The middle of a black plastic kettle lid gets a bright metal face that wipes clean. Please design it.

It goes into a round recess, 67.8 mm across and 1.5 mm deep, in the lid's top. The recess's floor is 2 mm thick, with 4 mm of free space under it. Four slots go through that floor, at 0°, 90°, 180° and 270°. Each is 5.8 mm long around the circle and spans radii 32.5 to 33.7 mm. On one side a lever lies on the lid, starting 38.5 mm from the centre.

The lid is heated by steam from below to nearly 100 °C. The face must not rattle, and a fingernail under its edge, say 20 N, must not lift it. Yearly quantity: 100,000.

Adhesive would have to last in steam, so the disc holds itself with the lid's four slots.

It is a shallow cup of 304 steel, 0.4 mm thick and 67 mm across, which leaves 0.4 mm to the recess's wall. Its 2 mm skirt stands on the recess's floor, so the face is 0.5 mm proud of the lid. A 1.3 mm rounded edge gives a nail little to catch.

Four tabs, 5 mm wide, carry the skirt down through the slots. Once the disc is in place they are folded inward, and 2.4 mm of each lies flat under the floor. The disc is then clamped from both sides and can't rattle. The inside of the fold has a radius of one sheet thickness, which annealed 304 takes without cracking.

The disc is blanked, pressed, trimmed to its tabs and polished before it meets the plastic.

The part in CadQuery (millimetres):

```python
"""Lid disc. z = 0 lies 5 mm below the lid's top, so the recess's floor is at z = 3.5."""

import cadquery as cq

lid_h = 5
disc_r = 33.5
disc_t = 0.4
disc_sink = 1.5
lid_t = 2
fold_w = 5
fold_l = 2.5

well_z = lid_h - disc_sink
top_z = lid_h + 0.5
bend_r = 1.3

tab_z = well_z - lid_t - disc_t
tab_r = disc_r - fold_l - 0.9
fold_r = 0.8

# The disc with its skirt
disc = (
    cq.Workplane("YZ")
    .moveTo(disc_r, well_z)
    .lineTo(disc_r, top_z - bend_r)
    .tangentArcPoint((-bend_r, bend_r))
    .lineTo(0, top_z)
    .lineTo(0, top_z - disc_t)
    .lineTo(disc_r - bend_r, top_z - disc_t)
    .tangentArcPoint((bend_r - disc_t, disc_t - bend_r))
    .lineTo(disc_r - disc_t, well_z)
    .close()
    .revolve(360, (0, 0, 0), (0, 1, 0))
)

# A folded tab, cut from a full ring
tab = (
    cq.Workplane("YZ")
    .moveTo(tab_r, tab_z)
    .lineTo(disc_r - fold_r, tab_z)
    .tangentArcPoint((fold_r, fold_r))
    .lineTo(disc_r, well_z)
    .lineTo(disc_r - disc_t, well_z)
    .lineTo(disc_r - disc_t, tab_z + fold_r)
    .tangentArcPoint((disc_t - fold_r, disc_t - fold_r))
    .lineTo(tab_r, tab_z + disc_t)
    .close()
    .revolve(360, (0, 0, 0), (0, 1, 0))
    .intersect(cq.Workplane("XY").box(40, fold_w, 20, centered=(False, True, True)))
)

tabs = (
    cq.Workplane("XY")
    .polarArray(0, 0, 360, 4)
    .eachpoint(lambda loc: tab.val().moved(loc))
)

result = disc.union(tabs)
```
